Under a floor scrubber's chassis, a horizontal member carries the squeegee's lift arm and lets it swing 15° to each side. Measured rearward from the pivot axis, it is clamped at 0 between a 25 mm collar above and an M12 nut below; two 6 mm side plates are welded under it from −20 to 221, their outer faces 56 mm apart; 20 mm rubber stops meet its sides at 215; and a centring spring of 1.2 mm wire hooks on at 215 and pulls toward a post at 300. The hanging squeegee puts 21 N·m on the pivot, doubled by bumps, the chassis is 9 mm above the top face, the place is wet, and the yearly need is 2,000.

The side plates give the arm its depth, so the member on top can be a flat strip: 249 × 56 mm, laser-cut from 6 mm S235. It is powder-coated after welding, because bare mild steel would rust here. The pivot hole and the faces under collar and nut are masked first: 0.08 mm of powder on the hole's wall would leave 12.04 mm for the 12 mm shaft, and powder under the nut would creep and slacken the clamp. These bare places are greased when the shaft is fitted, to keep the wet out.

Its 56 mm width brings its edges flush with the side plates' outer faces, and the same straight edges strike the rubber stops. It runs 24 mm ahead of the pivot and 225 mm behind it, just past the side plates at both ends, which leaves room for the welds.

The pivot hole is 12.2 mm. Even if the strip alone took the doubled moment there, 42 N·m on (56 − 12.2) × 6² / 6 = 263 mm³ would be 160 MPa, below the steel's 235 MPa. The welded side plates lower that.

A 6.6 mm hole near the tail takes the spring's hook, with 6.7 mm of metal behind it. The corners have 3 mm radii.

The model, in CadQuery:

```python
"""Swing beam. x runs rearward and the pivot's axis stands at x = -10, so a distance from the pivot is x + 10."""

import cadquery as cq

SWING_X = -10
CHEEK_Y = 28
PIN_PLATE_T = 6
SWING_Z, SWING_T = 227, PIN_PLATE_T  # top of the swing beam
SWING_TAIL = 215

t = SWING_T
x0 = SWING_X - 24

beam = (
    cq.Workplane("XY", origin=(0, 0, SWING_Z - t))
    .moveTo((x0 + SWING_TAIL) / 2, 0)
    .rect(SWING_TAIL - x0, 2 * CHEEK_Y)
    .extrude(t)
    .edges("|Z")
    .fillet(3)
)
holes = (
    cq.Workplane("XY", origin=(0, 0, SWING_Z - t))
    .pushPoints([(SWING_X, 0)])
    .circle(12.2 / 2)
    .extrude(t)
    .pushPoints([(SWING_TAIL - 10, 0)])
    .circle(6.6 / 2)
    .extrude(t)
)

result = beam.cut(holes)
```
